We need the underside of a 13 g quadcopter: it boxes the cell, guards the motors and lands. Millimetres; heights from the floor, x, y from the centre.

- Board underside 10.8: R4.6 pods at x, y ±16, R1.8 blends, flanks 34° to one axis crossing the other at 7.5, hollows R13 (sides), R15.5 (ends). The board alone also has R4 tips, which reach 5 from the motor axes.
- Motors, 6 mm, on pod axes down to 3.0; 0.5 mm leads climb inboard, but one at (−16, −16) and at (16, 16) climbs 82° anticlockwise from outward.
- Cell 18.5 × 15 × 7.5, top 8.8, 0.8 mm leads beside.
- Cover pegs, 2.75 mm, 15.3 out diagonally, ending 10.3; 0.95 pilots to 13.2 for 1.2 × 4 screws.
- Cover catches at pod tips: 3.6 wide, 5.75 from motor axis, tops 12.35.
- Switch lever at +x: heights 9.7 to 10.5, sweeping y ±1.4.
- Lamps 26.6 out must show.
- 1 m falls; 200,000 a year.

Clips that bend and feet that hit the floor both ask for a tough plastic, so this is PP, injection moulded, with 0.7 mm walls.

- **Cell box:** its floor is 0.6 to 1.3 mm up, right under the cell, and 19.4 mm long inside. Vents pierce it.
- **Motor cages:** three posts join under each motor on a 1.9 mm foot. A cone stops 0.15 mm short of the motor and backs it in a fall. Grooves in the cup take the leads.
- **Clips:** each loop has a bar 0.75 mm thick, its underside at 12.7, 0.35 mm above the catch. The opening runs down through the bracket, so it draws without a slide.
- **Screw bosses:** they bear on the board round a 3 mm recess, 0.2 mm deeper than the peg. Heads seat at 8.7, which puts 2.4 mm of screw in the peg.
- **Openings:** a notch at each tip shows the lamp, and a 3.6 mm slot clears the lever. Two side windows in the cell box need slides.

CAD program (CadQuery, mm):

```python
"""Lower shell."""

import math
import cadquery as cq

MOTOR_PITCH = 32
ARM = MOTOR_PITCH / math.sqrt(2)
FRONT_LEFT, REAR_LEFT, REAR_RIGHT, FRONT_RIGHT = ARMS = (225, 315, 45, 135)
CLOCKWISE = (FRONT_LEFT, REAR_RIGHT)
BOARD_Z = 10.8
DRAFT = 1
OUTLINE = (7.5, 34, 13, 15.5)  # where the flanks cross the centre line, their angle, arc at the sides, arc at nose and tail
POD_R, POD_BLEND = 4.6, 1.8
SPIGOT_HOLE = 3
COLLAR_Z = 16
COLLAR_ROOF = 1
LUG_Z = 12.35
SCREW_U = 15.3
SCREW_SEAT_Z = 8.7
CLEARANCE_D = 1.4
COUNTERBORE_D = 2.5
SPIGOT_Z = BOARD_Z - 0.5
LOWER_BOSS_D = 4.2
BOSS_WEB = 1
SPIGOT_END_GAP = 0.2  # each spigot passes the board and stands free in a recess of the lower boss
SHELL_WALL = 0.7
CUP_Z = 6.4
SKIRT_ROWS = ((BOARD_Z, 0, POD_R), (9.4, 0.06, 4.52), (8.2, 0.32, 4.22), (7.15, 1, 3.75), (CUP_Z, 2.05, 3.4))  # z, inset, cup radius
SKIRT_ROOM_ROWS = ((BOARD_Z, 0.7, 3.9), (9.5, 0.76, 3.83), (8.5, 1, 3.55), (7.65, 1.5, 3.1), (7.1, 2.2, 2.7))
BELLY_Z, BELLY_CORNER_R, BELLY_EDGE_R = 0.6, 1.2, 0.6
BELLY_ROWS = ((BELLY_Z, 10.4, 9.25, 2.7, 9.45, 9.4), (9.6, 10.56, 9.45, 4.7, 10.85, 10.05))
BELLY_ROOM_Z = 9.4  # where the cell box opens into the arms
FLARE_Z, FLARE_TOP_Z, FLARE = 4.6, 7, 1.9  # the corners sweep out into the arms
BELLY_WINDOW_W, BELLY_WINDOW_Z = 2.7, (3.1, 8.7)
VENT_R, VENT_W, VENT_ARC, VENT_HOLE = 6, 1.8, 44, 5.5
FLOOR_MARK_U, FLOOR_MARK_D, FLOOR_MARK_DEPTH = 10.5, 1.8, 0.1  # two round marks in the floor
POST_W, POST_R, POST_TOP_Z, CAGE_BORE = 2.2, 4, 8.9, 6.2
POST_EDGE_R, POST_FLARE_Z, POST_FLARE = 0.4, 5.6, 3  # each post widens and rounds off into its cup
CAGE_Z, CAGE_FLOOR = 1.3, 0.9
FOOT_D, MOTOR_REST_D, MOTOR_REST_TAPER, MOTOR_REST_GAP = 1.9, 1.6, 25, 0.15
LOOP_W, LOOP_BAR, LOOP_T, LOOP_TIP, LOOP_R, LOOP_LEAN = 7.6, 1, 0.75, 5.2, 5.5, 10
LOOP_PLAY = 0.35
LOOP_FOOT_Z, LOOP_FOOT_R, LOOP_CATCH_Z, LOOP_TOP_Z = 9, 1, LUG_Z + LOOP_PLAY, 13.5
LED_NOTCH_W, LED_NOTCH_Z, LED_NOTCH_R = 3.8, 9.5, 0.5
LEAD_GROOVE_R, LEAD_GROOVE_W, LEAD_GROOVE_FLARE = 3.95, 3.9, 6  # a funnel between the two inner posts
SIDE_GROOVE_R, SIDE_GROOVE_D, SIDE_LEAD_ANGLE = 3.8, 2.8, 82  # a round scoop, whose flanks guide the lead that climbs here to its middle
SWITCH_SLOT_W, SWITCH_SLOT_Z = 3.6, 9.3
PIP_D = 1
PIP_H = 0.2
POD_PIP_R = 2.5
MOTOR_Z = COLLAR_Z - COLLAR_ROOF
MOTOR_L = 12
SWITCH_X = 8.4


def slope(degrees):
    return math.tan(math.radians(degrees))


def on_arm(arm, u):
    """The place u along an arm, with x pointing outward."""
    return cq.Location((0, 0, 0), (0, 0, 1), arm) * cq.Location((u, 0, 0))


def at_arms(part, u, arms=ARMS):
    return cq.Workplane().newObject([part.val().moved(on_arm(arm, u)) for arm in arms])


def post(d, z0, z1, draft=DRAFT):
    """A round post or core pin on the z axis: d across at z0, and narrower toward z1 by its draft."""
    return (
        cq.Workplane("XZ")
        .polyline([(0, z0), (d / 2, z0), (d / 2 - abs(z1 - z0) * slope(draft), z1), (0, z1)])
        .close()
        .revolve(360, (0, 0, 0), (0, 1, 0))
    )


def block(x0, x1, width, z0, z1, draft=DRAFT):
    """A block along x: width across at z0, and narrower toward z1 by its draft."""
    end = width / 2 - abs(z1 - z0) * slope(draft)
    return (
        cq.Workplane("YZ", origin=(x0, 0, 0))
        .polyline([(-width / 2, z0), (width / 2, z0), (end, z1), (-end, z1)])
        .close()
        .extrude(x1 - x0)
    )


def boss_web(z0, z1):
    """It ties a screw boss to both walls of its arm."""
    return block(-POD_R, POD_R, BOSS_WEB, z0, z1).rotate((0, 0, 0), (0, 0, 1), 90)


def loft(sections, ruled=False):
    return cq.Workplane(obj=cq.Solid.makeLoft(sections, ruled))


def hollow_side(end, inset=0):
    """Centre and radius of the arc between two arms, on the +y axis; end is 0 for a side and 1 for nose or tail."""
    crossing, angle, radius = OUTLINE[0], OUTLINE[1], OUTLINE[2 + end]
    return crossing + radius / math.cos(math.radians(angle)), radius + inset


def turned(point, degrees):
    x, y = point
    c, s = math.cos(math.radians(degrees)), math.sin(math.radians(degrees))
    return cq.Vector(x * c - y * s, x * s + y * c, 0)


def star(z, inset=0, pod_r=POD_R):
    """The X-shaped outline with its four pods."""
    along, out, pod = turned((1, 0), OUTLINE[1]), turned((0, 1), OUTLINE[1]), cq.Vector(MOTOR_PITCH / 2, MOTOR_PITCH / 2, 0)
    hollows = []
    for quarter in range(4):
        centre, radius = hollow_side(quarter % 2, inset)
        root = cq.Vector(0, centre, 0) - out * radius
        offset = (root - pod).dot(out) + POD_BLEND
        blend = pod + out * offset - along * math.sqrt((pod_r + POD_BLEND) ** 2 - offset**2)
        half = [(p.x, p.y) for p in (pod + (blend - pod).normalized() * pod_r, blend - out * POD_BLEND, root)]
        points = [*half, (0, centre - radius), *[(-x, y) for x, y in half[::-1]]]
        hollows.append([turned(p, 90 * quarter) for p in points])

    start = hollows[0][0]
    path = cq.Workplane("XY", origin=(0, 0, z)).moveTo(start.x, start.y)
    for quarter, (_, b, c, waist, d, e, f) in enumerate(hollows):
        path = (
            path.radiusArc(b, POD_BLEND)
            .lineTo(c.x, c.y)
            .threePointArc(waist, d)
            .lineTo(e.x, e.y)
            .radiusArc(f, POD_BLEND)
            .threePointArc(turned((ARM + pod_r, 0), 135 + 90 * quarter), hollows[(quarter + 1) % 4][0])
        )
    return path.close().val()


def clip_arc(tip):
    """Radius about the centre of the clip's arc at which it lies tip from the motor's axis."""
    return LOOP_R + tip - LOOP_TIP


CLIP_CENTRE = (LOOP_TIP - LOOP_R, 0, 0)


def skirt(rows):
    """The round-bottomed arms and cups under the board."""
    return loft([star(z, inset, cup) for z, inset, cup in rows])


def belly_section(z, inset=0, flare=0):
    (z0, *low), (z1, *high) = BELLY_ROWS
    end, y, crease_x, crease_y, waist = [a + (b - a) * (z - z0) / (z1 - z0) for a, b in zip(low, high)]
    end, crease_y, waist = end - inset, crease_y - inset, waist - inset
    x, y, r = end + 0.05 + flare, y - inset + flare, BELLY_CORNER_R - inset
    side_x, side_y = x - r, y + (crease_y - y) * r / (x - crease_x)
    return (
        cq.Workplane("XY", origin=(0, 0, z))
        .moveTo(-crease_x, crease_y)
        .threePointArc((0, waist), (crease_x, crease_y))
        .lineTo(side_x, side_y)
        .radiusArc((x, y - r), r * 1.05)
        .threePointArc((end, 0), (x, r - y))
        .radiusArc((side_x, -side_y), r * 1.05)
        .lineTo(crease_x, -crease_y)
        .threePointArc((0, -waist), (-crease_x, -crease_y))
        .lineTo(-side_x, -side_y)
        .radiusArc((-x, r - y), r * 1.05)
        .threePointArc((-end, 0), (-x, y - r))
        .radiusArc((-side_x, side_y), r * 1.05)
        .close()
        .val()
    )


def belly():
    """The cell box, whose corners sweep out into the arms."""
    shares = [k / 4 for k in range(5)]
    return (
        loft([belly_section(BELLY_Z), belly_section(FLARE_Z)], ruled=True)
        .faces("<Z").edges().fillet(BELLY_EDGE_R)
        .union(loft([belly_section(FLARE_Z + (FLARE_TOP_Z - FLARE_Z) * k, 0, FLARE * k**2.5) for k in shares]))
        .union(loft([belly_section(z, 0, FLARE) for z in (FLARE_TOP_Z, BELLY_ROWS[1][0])], ruled=True))
    )


def belly_room():
    return (
        loft([belly_section(z, SHELL_WALL) for z in (BELLY_Z + SHELL_WALL, BELLY_ROOM_Z)], ruled=True)
        .faces("<Z").edges().fillet(0.25)
    )


def cage_section(z, flare=0):
    grow = (z - CAGE_Z) * slope(DRAFT)
    section = (
        cq.Sketch()
        .parray((POST_R + 1) / 2, 0, 360, 3)
        .rect(POST_R + 1, POST_W + grow + flare)
        .reset()
        .clean()
        .circle(POST_R + grow, mode="i")
        .clean()
        .vertices()
        .filter(lambda v: abs(v.Y) > 0.01 and math.hypot(v.X, v.Y) > 1)
        .fillet(POST_EDGE_R + flare / 3)
        .reset()
    )
    return section.faces().val().outerWire().moved(cq.Location((0, 0, z)))


def cage():
    """Three posts round the motor, joined under it, on a round foot."""
    return (
        loft([cage_section(CAGE_Z), cage_section(POST_FLARE_Z)], ruled=True)
        .faces("<Z").edges().fillet(0.3)
        .union(loft([cage_section(POST_FLARE_Z + (POST_TOP_Z - POST_FLARE_Z) * k, POST_FLARE * k**2) for k in (0, 0.25, 0.5, 0.75, 1)]))
        .union(post(FOOT_D, CAGE_Z + 0.3, 0))
        .faces("<Z").edges().fillet(0.4)
    )


def loop_radius(z):
    return LOOP_R + (z - LOOP_CATCH_Z) * slope(LOOP_LEAN)


def loop_outline():
    """The clip's outline seen from the tip of the arm, drawn out along it."""
    half = LOOP_W / 2
    low, high = half - (BOARD_Z - LOOP_FOOT_Z + 1) * slope(DRAFT), half - (LOOP_TOP_Z - BOARD_Z) * slope(DRAFT)
    points = [(-low, LOOP_FOOT_Z - 1), (low, LOOP_FOOT_Z - 1), (half, BOARD_Z), (high, LOOP_TOP_Z), (-high, LOOP_TOP_Z), (-half, BOARD_Z)]
    shape = cq.Sketch().polygon([*points, points[0]]).vertices(">Y").fillet(LOOP_BAR)
    return cq.Workplane("YZ").placeSketch(shape).extrude(2 * LOOP_R)


def loop_blank():
    """The clip before its window is cut: a curved wall that leans outward, on a bracket from the cup."""
    top, root = LOOP_TOP_Z + 0.01, clip_arc(POD_R - 1)
    foot = (loop_radius(LOOP_FOOT_Z) + LOOP_T, LOOP_FOOT_Z)
    points = [(root, LOOP_FOOT_Z - 0.5), foot, (loop_radius(top) + LOOP_T, top),
              (loop_radius(top), top), (loop_radius(BOARD_Z), BOARD_Z), (root, BOARD_Z)]
    shape = (
        cq.Sketch()
        .polygon([*points, points[0]])
        .vertices(cq.selectors.NearestToPointSelector((*foot, 0)))
        .fillet(LOOP_FOOT_R)
        .reset()
        .vertices(">Y")
        .fillet(0.28)
    )
    return (
        cq.Workplane("XZ")
        .placeSketch(shape)
        .revolve(360, (0, 0, 0), (0, 1, 0))
        .intersect(loop_outline())
        .translate(CLIP_CENTRE)
    )


def loop():
    return loop_blank().cut(block(0, 2 * LOOP_R, LOOP_W - 2 * LOOP_BAR + 0.1, LOOP_FOOT_Z - 1, LOOP_CATCH_Z))


def vent():
    """A curved slot through the floor, about the x axis."""
    half, r = math.radians(VENT_ARC / 2), VENT_W / 2
    c, s = math.cos(half), math.sin(half)
    inner, outer = VENT_R - r, VENT_R + r
    end_x, end_y = VENT_R * c - r * s, VENT_R * s + r * c
    return (
        cq.Workplane("XY", origin=(0, 0, BELLY_Z))
        .moveTo(inner * c, -inner * s)
        .threePointArc((end_x, -end_y), (outer * c, -outer * s))
        .threePointArc((outer, 0), (outer * c, outer * s))
        .threePointArc((end_x, end_y), (inner * c, inner * s))
        .threePointArc((inner, 0), (inner * c, -inner * s))
        .close()
        .extrude(SHELL_WALL)
    )


def shell_skin():
    return (
        skirt(SKIRT_ROWS)
        .union(belly())
        .union(at_arms(cage(), ARM))
        .union(at_arms(loop(), ARM))
        .union(at_arms(post(PIP_D, CAGE_Z, CAGE_Z - PIP_H, 20), ARM + POD_PIP_R, CLOCKWISE))
        .cut(at_arms(post(FLOOR_MARK_D, BELLY_Z, BELLY_Z + FLOOR_MARK_DEPTH, 20), FLOOR_MARK_U, CLOCKWISE))
        .union(at_arms(post(LOWER_BOSS_D, CUP_Z + 1.6, CUP_Z + 0.2, 3), SCREW_U))
        .cut(at_arms(post(COUNTERBORE_D + 0.15, CUP_Z - 1.5, SCREW_SEAT_Z), SCREW_U))
        .cut(at_arms(post(CLEARANCE_D, SCREW_SEAT_Z, BOARD_Z, 0), SCREW_U))
        # vents under the cell
        .cut(cq.Workplane("XY", origin=(0, 0, BELLY_Z)).circle(VENT_HOLE / 2).extrude(SHELL_WALL))
        .cut(at_arms(vent(), 0))
    )


def led_notch():
    """The round-cornered notch in the rim at the tip of a pod."""
    half, depth = LED_NOTCH_W / 2, BOARD_Z - LED_NOTCH_Z
    points = [(-half, BOARD_Z), (depth * slope(10) - half, LED_NOTCH_Z), (half - depth * slope(10), LED_NOTCH_Z), (half, BOARD_Z)]
    shape = cq.Sketch().polygon([*points, points[0]]).vertices("<Y").fillet(LED_NOTCH_R)
    return cq.Workplane("YZ").placeSketch(shape).extrude(POD_R + 0.05)


def cage_room():
    """The motor's room in a cup and its cage, with a groove for the leads and a rest for the end cap, whose cone pushes a stray lead aside."""
    floor = CAGE_Z + CAGE_FLOOR
    return (
        post(CAGE_BORE + 0.15, BOARD_Z, floor, 0.5)
        .cut(post(MOTOR_REST_D, floor, MOTOR_Z - MOTOR_L - MOTOR_REST_GAP, MOTOR_REST_TAPER))
        .union(block(-LEAD_GROOVE_R, 0, LEAD_GROOVE_W, BOARD_Z, CUP_Z - 0.2, LEAD_GROOVE_FLARE))
        .union(led_notch())
    )


def shell_room():
    """All that is hollow in the lower shell."""
    side_groove = (
        post(SIDE_GROOVE_D, BOARD_Z, CUP_Z - 0.2)
        .translate((SIDE_GROOVE_R - SIDE_GROOVE_D / 2, 0, 0))
        .rotate((0, 0, 0), (0, 0, 1), SIDE_LEAD_ANGLE)
    )
    return (
        skirt(SKIRT_ROOM_ROWS)
        .union(belly_room())
        # each boss bears on the board round the cover's spigot, so that the screw clamps a solid stack
        .cut(at_arms(post(LOWER_BOSS_D, CUP_Z, BOARD_Z), SCREW_U))
        .cut(at_arms(boss_web(CUP_Z, BOARD_Z - 0.3), SCREW_U))
        .union(at_arms(post(SPIGOT_HOLE, BOARD_Z, SPIGOT_Z - SPIGOT_END_GAP), SCREW_U))
        .union(at_arms(cage_room(), ARM))
        # one lead of these motors climbs beside a post
        .union(at_arms(side_groove, ARM, CLOCKWISE))
        .union(block(SWITCH_X, SWITCH_X + 3, SWITCH_SLOT_W, BOARD_Z, SWITCH_SLOT_Z, 3))
    )


def belly_window():
    """The window in the +y side of the cell box, wider toward the outside."""
    low, high = BELLY_WINDOW_Z
    width, height, depth = BELLY_WINDOW_W - 0.07, high - low - 0.07, 4
    grow = 2 * depth * slope(DRAFT)
    return (
        cq.Workplane("XZ", origin=(0, 8, (low + high) / 2))
        .rect(width, height)
        .workplane(offset=-depth)
        .rect(width + grow, height + grow)
        .loft(ruled=True)
    )


window = belly_window()
shell = (
    shell_skin()
    .cut(shell_room())
    .cut(window)
    .cut(window.rotate((0, 0, 0), (0, 0, 1), 180))
)

result = shell
```
